Cover for the power lead's exit on a motor's flat top. Datum: the frame's top, on the centreline, at the joint with the rear bracket; distances run forward.

- Inside: a live solder tab, X -2 to 6.6, 9.6 mm high, 3.3 to 4.3 forward; an earth screw, 3.5 high, at X -5.1, 7.3 forward, and its tag, 7.7 high, at X -5.9, 2.9 forward.
- Frame: the tab rises through an opening, X -2.7 to 7.3, from the joint to 7 forward.
- Bracket: M2.5 threads at X ±7.2, 2.5 behind. Its top falls 1° rearward, about 0.1 mm at its rear edge, 5 behind. The next housing part starts 5.4 behind.
- Lead: 7 mm, leaving forward, axis 5.95 high. Its grommet is 9.2 wide, with 1.2 mm thick wings inside the wall. Behind them sits a crimped flange, 0.35 thick, 12.5 wide, 9.8 high.
- Foam seal under the foot: 1 mm, to be squeezed to 0.65.

The lead is pulled, pushed (60 N) and twisted. Height limit 15 mm; 90 C; water jets; 60,000 yearly.

Live solder joints at 90 C call for an insulating, flame-retardant plastic, so I mould it in PBT-GF30 V0. It parts at the foot, and everything inside draws downward.

The house shape is 20 mm wide, 20.5 long and 12 high, with 1.5 mm walls. An 8.8 mm doorway squeezes the grommet by 0.2 mm a side. A pull on the lead bears on the front wall. A push bears on two ribs behind the flange, 1.4 mm thick at the root. With their draft they stand 9.2 mm apart at the lead's height, so each overlaps the flange by about 1.6 mm. The roof lies 0.3 mm above the flange's flat and stops the twist.

Both screws are at the rear, where the bracket has metal, and would tip the cover and crush the foam. Two toes near the front and a heel along the rear edge therefore stand on the housing and fix the gap at 0.65 mm. A pocket between the screws thins the thick end.

The model, in build123d:

```python
"""Outlet cover.

The origin is the middle of the front edge at the foot: 15.5 forward of the brief's datum and 0.65 above it.
Y runs rearward, against the brief's distances; Z points up.
"""

import math
from build123d import *

DRAFT = 1
LEAD_IN = 0.3
M25_CLEAR = 2.9
FLANGE_L = 12
FRAME_Z = -FLANGE_L
FRAME_L = 47
BRACKET_Z = FRAME_Z - FRAME_L
BRACKET_T = 5
OUTLET_Z, OUTLET_L, OUTLET_W = -43.5, 20.5, 20
OUTLET_H, OUTLET_EAVES, OUTLET_ROOF_W = 12, 9.5, 10
OUTLET_SLOPE_L, OUTLET_REAR_H, OUTLET_SEAT = 5.5, 9, 5.6
OUTLET_WALL = 1.5
FOAM_GAP = 0.65
HEEL_L, TOE_AT, TOE_W = 0.8, (7.8, 4.3), 1.8  # the cover stands on these, so that the foam's squeeze is set
STOP_GAP, STOP_T, STOP_FOOT = 9, 1.4, 1  # two ribs behind the anchor's flange take a push on the lead
OUTLET_SCREW_X = 7.2
OUTLET_SCREW_Z = BRACKET_Z - BRACKET_T / 2
POWER_LEAD_H = 5.3
GROMMET_D = 9.2
GROMMET_LIP = 1.2
SQUEEZE = 0.2
ANCHOR_T = 0.35
ON_FLOOR = (Align.CENTER, Align.CENTER, Align.MIN)


def tan(degrees):
    return math.tan(math.radians(degrees))


def outline(points, plane=Plane.XZ):
    """A closed sketch through (a, b) corners; (a, b, radius) is a rounded one."""
    with BuildSketch(plane) as sketch:
        with BuildLine():
            Polyline([p[:2] for p in points], close=True)
        make_face()
        for a, b, radius in (p for p in points if len(p) == 3):
            fillet(sketch.vertices().sort_by_distance((a, b, 0))[0], radius)
    return sketch.sketch


OUTLET_SCREW_Y = OUTLET_Z - OUTLET_SCREW_Z
OUTLET_ROOM_END = OUTLET_L - OUTLET_SLOPE_L - 1.2
TOES = [(s * TOE_AT[0], TOE_AT[1]) for s in (-1, 1)]
GROMMET_BACK = OUTLET_WALL + SQUEEZE + GROMMET_LIP


def arch(width, plane, flare=0, foot=0):
    """The doorway that the power lead leaves by."""
    with BuildSketch(plane) as sketch:
        with BuildLine():
            ThreePointArc((width / 2, POWER_LEAD_H), (0, POWER_LEAD_H + width / 2), (-width / 2, POWER_LEAD_H))
            Polyline((-width / 2, POWER_LEAD_H), (-width / 2 - flare, -foot), (width / 2 + flare, -foot), (width / 2, POWER_LEAD_H))
        make_face()
    return sketch.sketch


def outlet_block(wall, end):
    """The house-shaped outlet, less a wall all round."""
    half, ridge = OUTLET_W / 2 - wall, OUTLET_ROOF_W / 2 - wall / 4
    with BuildPart() as block:
        with BuildSketch():
            with Locations((0, wall)):
                RectangleRounded(2 * half, end - wall, 0.8, align=(Align.CENTER, Align.MIN))
        extrude(amount=OUTLET_H - wall, taper=DRAFT)
        for s in (-1, 1):
            bevel = [(s * ridge, OUTLET_H - wall), (s * half, OUTLET_EAVES - 0.6 * wall), (s * half, OUTLET_H - wall)]
            extrude(outline(bevel), amount=OUTLET_L, dir=(0, 1, 0), mode=Mode.SUBTRACT)
    return block.part


def outlet_room():
    """The hollow of the outlet, less the two stop ribs that slide down behind the anchor's flange."""
    with BuildPart() as ribs:
        with BuildSketch(Plane.XY.offset(OUTLET_H)):
            with Locations((0, GROMMET_BACK + ANCHOR_T + STOP_T / 2)):
                Rectangle(OUTLET_W, STOP_T)
                Rectangle(STOP_GAP, STOP_T, mode=Mode.SUBTRACT)
        extrude(amount=STOP_FOOT - OUTLET_H, taper=DRAFT)
        chamfer(ribs.edges().group_by(Axis.Z)[0].group_by(Axis.Y)[0], 2 * LEAD_IN)
    with BuildPart() as room:
        add(outlet_block(OUTLET_WALL, OUTLET_ROOM_END))
        add(ribs.part, mode=Mode.SUBTRACT)
    return room.part


start = OUTLET_L - OUTLET_SLOPE_L
with BuildPart() as cover:
    add(outlet_block(0, OUTLET_L))
    extrude(outline([(start, OUTLET_H), (OUTLET_L, OUTLET_REAR_H), (OUTLET_L, OUTLET_H)], Plane.YZ), amount=OUTLET_W, both=True, mode=Mode.SUBTRACT)
    with BuildSketch(Plane.XY.offset(OUTLET_SEAT)):  # screw seats
        with Locations([(s * (OUTLET_SCREW_X + 2.3), OUTLET_SCREW_Y + 2.3) for s in (-1, 1)]):
            RectangleRounded(10, 10, 2)
    extrude(amount=OUTLET_H, taper=-DRAFT, mode=Mode.SUBTRACT)
    with Locations([(s * OUTLET_SCREW_X, OUTLET_SCREW_Y) for s in (-1, 1)]):
        Cone(M25_CLEAR / 2, M25_CLEAR / 2 - 0.08, OUTLET_SEAT, align=ON_FLOOR, mode=Mode.SUBTRACT)
    add(outlet_room(), mode=Mode.SUBTRACT)
    with BuildSketch():  # cored between the screws
        with Locations((0, OUTLET_SCREW_Y - 1.3)):
            RectangleRounded(6, 3, 0.8)
    extrude(amount=OUTLET_REAR_H - 1, taper=DRAFT, mode=Mode.SUBTRACT)
    extrude(arch(GROMMET_D - 2 * SQUEEZE, Plane.XZ, 0.1), amount=-OUTLET_WALL - 0.5, mode=Mode.SUBTRACT)
    with BuildSketch(Plane.XY.offset(OUTLET_EAVES)):  # toes
        with Locations(TOES):
            RectangleRounded(TOE_W, TOE_W, 0.4)
    extrude(amount=-OUTLET_EAVES - FOAM_GAP, taper=DRAFT)
    with BuildSketch():  # heel, down to the bracket's drafted top
        with Locations((0, OUTLET_L)):
            Rectangle(OUTLET_W - 2 * HEEL_L, HEEL_L, align=(Align.CENTER, Align.MAX))
    extrude(amount=-FOAM_GAP - BRACKET_T * tan(DRAFT))

result = cover.part
```
